Six rods carry this plate, the moving end of a delta robot, and the gripper hangs below it. Datum: the tool axis and the plate's mid-plane.

- Six balls in three pairs, facing 90°, 210° and 330°. Each pair's line lies 50 mm from the axis in the mid-plane, with the balls 107 mm apart.
- Ball studs: seat 22.5 mm from the ball's centre, collar Ø13, pilot Ø6.98 x 2.5, M6 ending 12.5 mm behind the seat.
- A Ø40 tool flange below and a Ø36 cap face above. Each has a spigot Ø11.96 x 3 and an O-ring groove reaching Ø18. Two M5 screws at x = ±13 clamp them through the plate. A Ø4 pin at y = 13 sets the flange's angle.
- Vacuum enters at the side, toward 270°, through a G1/8 fitting with a 13 mm hexagon, and leaves at the centre.
- Payload 3 kg, moved at 14 m/s². Peak 320 N at a ball.
- As light as possible. 150 a year.

Every gram here is accelerated on each pick, so the shape is little more than the load paths: three bars joined at a hub. At 150 a year it is milled from 7075 plate, which gives the short stud threads strength.

Each bar is 107 - 45 = 62 mm long and 16 mm wide at its ends, with a reamed Ø7 pilot bore and an M6 thread at both ends. The thickness is 16 mm throughout, so the studs sit in the mid-plane and a G1/8 port still keeps 3 mm of metal above and below.

Three through pockets take out the metal between hub and bars, and reach into the middle of each bar, where 6 mm is left. Their outer ends narrow to pass the blind ends of the stud holes.

Between the bars are flats 27 mm from the axis. After the 4 mm corner radii, 16 mm of flat is left, enough for the fitting's shoulder. From there a Ø5 hole leads air to the Ø12 centre bore, which also takes both spigots.

CAD program (FreeCAD, mm):

```python
"""Platform."""

import math
import FreeCAD as App
import Part
from FreeCAD import Vector

LEGS = (90, 210, 330)
PLATFORM_R = 50
LEAD_IN = 0.5
PITCH = {3: 0.5, 4: 0.7, 5: 0.8, 6: 1, 10: 1.5, 12: 1.75}
CLEAR = {4: 4.5, 5: 5.5, 6: 6.6, 10: 11}
CORE = {3: 2.5, 4: 3.3, 5: 4.2, 6: 5, 10: 8.5, 12: 10.2}
BAR_LENGTH, BAR_H = 62, 16
STUD_TAPPED = 14
STUD_PILOT = (7, 2.5)
PLATFORM_FLAT, PLATFORM_FLAT_W, PLATFORM_BORE = 27, 21, 12  # 16 of the flat is left between its fillets, for the fitting's sealing shoulder
PLATFORM_POCKET, POCKET_FILLET = ((25, 13), (42, 18), (52, 7)), 4
TIE_X = 13
PORT_D = 9.728
PORT_DEPTH = 8
PORT_AIR = 5

Z = Vector(0, 0, 1)


def tan(angle):
    return math.tan(math.radians(angle))


def outline(*points):
    return Part.Face(Part.makePolygon([*points, points[0]]))


def revolved(*points):
    """A half section of radius and height, revolved about Z."""
    return outline(*[Vector(r, 0, z) for r, z in points]).revolve(Vector(0, 0, 0), Z, 360)


def plate(*points):
    """The outline as a prism of the bar's height, centred on z = 0."""
    solid = outline(*points).extrude(Vector(0, 0, BAR_H))
    return solid.translated(Vector(0, 0, -BAR_H / 2))


def upright_edges(solid, within):
    """The vertical edges of a plate that are nearer to the Z axis than within."""
    centres = [(e, e.CenterOfMass) for e in solid.Edges]
    return [e for e, c in centres if abs(c.z) < 0.001 and math.hypot(c.x, c.y) < within]


def drill_depth(d, depth):
    """The full diameter of a tapping drill goes two pitches past the thread."""
    return depth + 2 * PITCH[d]


def tapped(d, depth):
    """The room of a blind tapped hole, from z = 0 down."""
    core, deep = CORE[d] / 2, drill_depth(d, depth)
    return revolved((0, 0), (d / 2, 0), (d / 2, -depth), (core, -depth), (core, -deep), (0, -deep - core / tan(70)))


def reamed(d, depth):
    """The room of a blind dowel hole with its lead-in, from z = 0 down."""
    r, core = d / 2, round(d) / 2 - 0.1
    return revolved((0, 0), (r + LEAD_IN, 0), (r, -LEAD_IN), (r, -depth), (core, -depth), (core, -depth - 1), (0, -depth - 1 - core / tan(70)))


def facing(at, way):
    return App.Placement(Vector(*at), App.Rotation(Z, Vector(*way)))


def turned(angle):
    return App.Placement(Vector(0, 0, 0), App.Rotation(Z, angle))


DOWN = (0, 0, -1)


def stud_seat():
    """The room of a ball stud's reamed pilot and its thread, from z = 0 down."""
    r, depth = STUD_PILOT[0] / 2, STUD_PILOT[1] + 1
    pilot = revolved((0, 0), (r + LEAD_IN, 0), (r, -LEAD_IN), (r, -depth), (0, -depth - r / tan(59)))
    return tapped(6, STUD_TAPPED).fuse(pilot).removeSplitter()


def platform_outline():
    inner, outer = PLATFORM_R - BAR_H / 2, PLATFORM_R + BAR_H / 2
    root = turned(60).multVec(Vector(PLATFORM_FLAT, -PLATFORM_FLAT_W / 2, 0))
    side = [(outer, BAR_LENGTH / 2), (inner, BAR_LENGTH / 2), (root.x, root.y)]
    wing = [(x, -y) for x, y in reversed(side)] + side
    solid = plate(*[turned(leg).multVec(Vector(x, y, 0)) for leg in LEGS for x, y in wing])
    return solid.makeFillet(POCKET_FILLET, upright_edges(solid, inner))


def platform_pocket():
    points = [(x, -y) for x, y in PLATFORM_POCKET] + list(reversed(PLATFORM_POCKET))
    solid = plate(*[Vector(x, y, 0) for x, y in points])
    return solid.makeFillet(POCKET_FILLET, upright_edges(solid, math.inf))


top = BAR_H / 2
platform = platform_outline()
pocket = platform_pocket()
for leg in LEGS:
    platform = platform.cut(pocket.transformed(turned(leg).toMatrix()))
for x in (-TIE_X, TIE_X):
    platform = platform.cut(Part.makeCylinder(CLEAR[5] / 2, BAR_H, Vector(x, 0, -top)))

bore = PLATFORM_BORE / 2
platform = platform.cut(revolved((0, -top), (bore + 0.3, -top), (bore, 0.3 - top), (bore, top - 0.3), (bore + 0.3, top), (0, top)))
platform = platform.cut(reamed(4, 6).transformed(facing((0, TIE_X, -top), DOWN).toMatrix()))

seat = stud_seat()
for leg in LEGS:
    for j in (1, -1):
        place = turned(leg) * facing((PLATFORM_R, j * BAR_LENGTH / 2, 0), (0, j, 0))
        platform = platform.cut(seat.transformed(place.toMatrix()))

for r, depth in ((PORT_D / 2, PORT_DEPTH), (4.4, PORT_DEPTH + 2), (PORT_AIR / 2, PLATFORM_FLAT)):
    platform = platform.cut(Part.makeCylinder(r, depth, Vector(0, -PLATFORM_FLAT, 0), Vector(0, 1, 0)))

result = platform.removeSplitter()
Part.show(result)
```
